- Holds four bristle tufts under a vertical gear motor at the front corner of a floor cleaning robot.
- Datum: the floor, on the motor's axis.
- Shaft: hexagon, 7.9 mm across flats, from a shoulder at 63 mm down to 44.3 mm. An M4 screw with a 12 mm washer enters it from below.
- Tufts: 100 mm long, in barbed 7 mm ferrules, 0.08 mm oversize for a press fit, that need 10 mm of seat. They point outward and 37 degrees down, and a straight tuft's middle must end 93 mm from the axis and 2 mm under the floor.
- The motor's bracket lies 66 mm above the floor. The heads of its four M3 screws, on a 28 mm circle, hang down to 64.35 mm.
- Torque: 1.5 N m, 3 at peak. Speed 110 rpm.
- Wet grit and detergent; worn brushes are changed by the cleaner.
- 2,000 a year.

Working back 90 mm from the tip along 37 degrees puts each ferrule's mouth 21 mm from the axis and 52 mm up. The hub is built round those four points. It is turned from acetal bar, which takes no harm from water and grips a pressed ferrule. Moulding would need four slanting cores, and 2,000 a year can be drilled.

The lower face is a cone square to the tufts, so the drill starts on a flat slope and every socket is a plain 7 mm hole, 10 mm deep. The hub is 52 mm across, and about 2 mm of metal is left over the sockets' inner ends.

The 8 mm hexagon is broached right through. At 3 N m each flat carries 3,000 / (6 × 1.5) = 330 N, about 8 MPa on its loaded half, which acetal bears. The hub runs from 44 to 63 mm, so it stands 0.3 mm below the shaft's end and the washer clamps it against the shoulder.

CAD program (CadQuery, mm):

```python
"""Brush hub."""

import math
import cadquery as cq

BRUSH_R = 93
TUFTS = 4
TUFT_SLOPE = 37
TUFT_D = 7


def tan(degrees):
    return math.tan(math.radians(degrees))


TUFT_WAY = cq.Vector(math.cos(math.radians(TUFT_SLOPE)), 0, -math.sin(math.radians(TUFT_SLOPE)))
HUB_R, HUB_LOW, HUB_TOP, HUB_HEX, TUFT_SEAT, TUFT_MOUTH_R = 26, 44, 63, 8, 10, 21
TUFT_DIP = 2
TUFT_MOUTH = cq.Vector(TUFT_MOUTH_R, 0, (BRUSH_R - TUFT_MOUTH_R) * tan(TUFT_SLOPE) - TUFT_DIP)
HUB_PROFILE = [
    (0, HUB_LOW),
    (TUFT_MOUTH_R - (TUFT_MOUTH.z - HUB_LOW) * tan(TUFT_SLOPE), HUB_LOW),
    (HUB_R, TUFT_MOUTH.z + (HUB_R - TUFT_MOUTH_R) / tan(TUFT_SLOPE)),
    (HUB_R, HUB_TOP),
    (0, HUB_TOP),
]
TUFT_TURNS = [360 * k / TUFTS for k in range(TUFTS)]

hub = cq.Workplane("XZ").polyline(HUB_PROFILE).close().revolve(360, (0, 0, 0), (0, 1, 0))

tuft = (
    cq.Workplane(cq.Plane(origin=TUFT_MOUTH - TUFT_WAY * TUFT_SEAT, xDir=(0, 1, 0), normal=TUFT_WAY))
    .circle(TUFT_D / 2)
    .extrude(2 * TUFT_SEAT)
)
for turn in TUFT_TURNS:
    hub = hub.cut(tuft.rotate((0, 0, 0), (0, 0, 1), turn))

hex_bore = cq.Workplane("XY").polygon(6, HUB_HEX / math.cos(math.radians(30))).extrude(HUB_TOP)
hub = hub.cut(hex_bore)

result = hub
```
